- Sits between a small suction fan and the duct that feeds it: it closes the fan's spiral housing and carries the duct.
- Datum: the fan's axis, at the housing's top edge; x toward the duct's inlet, z up.
- Housing (ABS): inside, three arcs of radius 32, 34.6 and 37.2 mm, with a straight outlet to y 36; wall about 1.7.
- Impeller: its inlet neck is 28.4 across, rises to z 1.1 and turns at 12,000 rpm.
- Duct (ABS), open below: its outer edge wraps a circle of radius 19 on the axis and two corners of radius 3.5 at (49.9, ±45.5). Its front wall hangs down past this part from x 45.15.
- In the duct stands a hollow post, 11 by 10 inside, centred at x 38.
- Pressure: about 500 Pa. The joints must be airtight.
- One per fan, 100,000 a year.

Two airtight joints on opposite faces suggest a flat plate welded to both neighbours. As they are ABS, so is this, and solvent welding then needs no gasket. At 500 Pa the force on it is only about 2 N, so 1.5 mm of thickness is enough.

The plate's outline joins the spiral, with its wall, to the duct's footprint. It ends at x 45.0, just short of the duct's hanging wall. Thin solvent alone would leave a slot open there, 0.15 mm wide and 38 long on each side of the post, about 11 mm² in all. So a bead of thick cement, ABS dissolved in the solvent, fills it from below, 2 mm wide along the whole front edge and round its ends. The bead is laid with the fan upside down, once the duct is on, and has to dry before the fan runs.

The eye is 29.2 mm across and leaves 0.4 mm round the spinning neck. A smaller gap would leak less, but could touch once the tolerances of motor, housing and weld add up.

Both neighbours have to find their places before the solvent sets. Below, a rim 1 mm wide and 0.6 deep follows the inside of the spiral. On top, a low pad of 10.8 by 9.8 enters the duct's post. All features face up or down, so the mould needs no slides.

CAD program (FreeCAD, mm):

```python
"""Fan cover. The housing's top edge, the brief's z 0, lies at z = 50.5 here."""

import math
import FreeCAD as App
import Part
from FreeCAD import Vector

THIN, RIB = 1.5, 1.2
LATCH_X = -64
LATCH_SIZE = (10, 9)
CASE_WALL = 1.7
OUTLET_SIZE = (88, 7)
GRILLE_X = -55.15
FAN_X = -102
SCROLL_TOP = 50.5
VOLUTE_R, VOLUTE_STEP, EYE_R, EYE_GAP = 32, 2.6, 13, 0.4


def polar(radius, angle, about=(0, 0)):
    return Vector(about[0] + radius * math.cos(math.radians(angle)), about[1] + radius * math.sin(math.radians(angle)), 0)


def arc(centre, radius, start, sweep):
    points = [polar(radius, start + sweep * t, centre) for t in (0, 0.5, 1)]
    return Part.Arc(*points).toShape()


def grown(size, by):
    return size[0] + 2 * by, size[1] + 2 * by


def rounded(size, radius, place, z0, z1):
    """A block with rounded upright edges, centred on place."""
    block = Part.makeBox(size[0], size[1], z1 - z0, Vector(place[0] - size[0] / 2, place[1] - size[1] / 2, z0))
    upright = [e for e in block.Edges if abs(e.Vertexes[0].Z - e.Vertexes[-1].Z) > 0.1]
    return block.makeFillet(radius, upright)


def belt(circles, grow=0):
    """The outline round circles (centre, radius), listed anticlockwise."""
    circles = [(centre, radius + grow) for centre, radius in circles]
    normals = [math.degrees(math.atan2(b[1] - a[1], b[0] - a[0]) - math.acos((ra - rb) / math.dist(a, b))) for (a, ra), (b, rb) in zip(circles, circles[1:] + circles[:1])]
    edges = []
    for k, (centre, radius) in enumerate(circles):
        after, after_radius = circles[(k + 1) % len(circles)]
        edges.append(arc(centre, radius, normals[k - 1], (normals[k] - normals[k - 1]) % 360))
        edges.append(Part.LineSegment(polar(radius, normals[k], centre), polar(after_radius, normals[k], after)).toShape())
    return Part.Face(Part.Wire(edges))


def prism(outline, z0, z1):
    """Extrudes an outline from z0 up to z1."""
    return outline.translated(Vector(0, 0, z0)).extrude(Vector(0, 0, z1 - z0))


DUCT_Z, GRILLE, ISLAND = SCROLL_TOP + THIN, GRILLE_X - FAN_X, (LATCH_X - FAN_X, 0)


def volute(grow, mouth=36):
    """Three arcs, each a step wider, and the straight outlet."""
    half, tongue = VOLUTE_STEP / 2, 17 - grow
    radius = VOLUTE_R + grow
    # the fillet between the tongue and the first arc
    blend = 3 - grow
    blend_x = tongue - blend
    start = math.degrees(math.acos((blend_x + half) / (radius + blend)))
    blend_y = -half + (radius + blend) * math.sin(math.radians(start))
    right = half + radius + 2 * VOLUTE_STEP
    outlet = Part.makePolygon([
        Vector(right, half, 0),
        Vector(right, mouth, 0),
        Vector(tongue, mouth, 0),
        Vector(tongue, blend_y, 0),
    ])
    edges = [
        arc((-half, -half), radius, start, 180 - start),
        arc((half, -half), radius + VOLUTE_STEP, 180, 90),
        arc((half, half), radius + 2 * VOLUTE_STEP, 270, 90),
        *outlet.Edges,
        arc((blend_x, blend_y), blend, 0, start - 180),
    ]
    return Part.Face(Part.Wire(edges))


def duct_outline(grow, front):
    outline = belt([((0, 0), EYE_R + 4.5), ((GRILLE + 3, -OUTLET_SIZE[0] / 2 - 1.5), 2), ((GRILLE + 3, OUTLET_SIZE[0] / 2 + 1.5), 2)], grow)
    beyond = Part.makePlane(GRILLE, 2 * OUTLET_SIZE[0], Vector(front, -OUTLET_SIZE[0], 0))
    return outline.cut(beyond).Faces[0]


cover = prism(volute(CASE_WALL), SCROLL_TOP, DUCT_Z)
duct = prism(duct_outline(THIN, GRILLE - CASE_WALL - 0.15), SCROLL_TOP, DUCT_Z)  # thick cement seals its front edge to the duct's wall
cover = cover.fuse(duct).removeSplitter()

rim = prism(volute(-0.1), SCROLL_TOP - 0.6, SCROLL_TOP)  # places it in the scroll
rim = rim.cut(prism(volute(-1.1, 40), SCROLL_TOP - 0.6, SCROLL_TOP))
island = rounded(grown(LATCH_SIZE, 0.4), 0.5, ISLAND, DUCT_Z, DUCT_Z + 0.6)  # places the duct
cover = cover.fuse(rim).fuse(island)

eye = Part.makeCylinder(EYE_R + RIB + EYE_GAP, DUCT_Z - SCROLL_TOP, Vector(0, 0, SCROLL_TOP))
cover = cover.cut(eye).removeSplitter()

result = cover
Part.show(result)
```
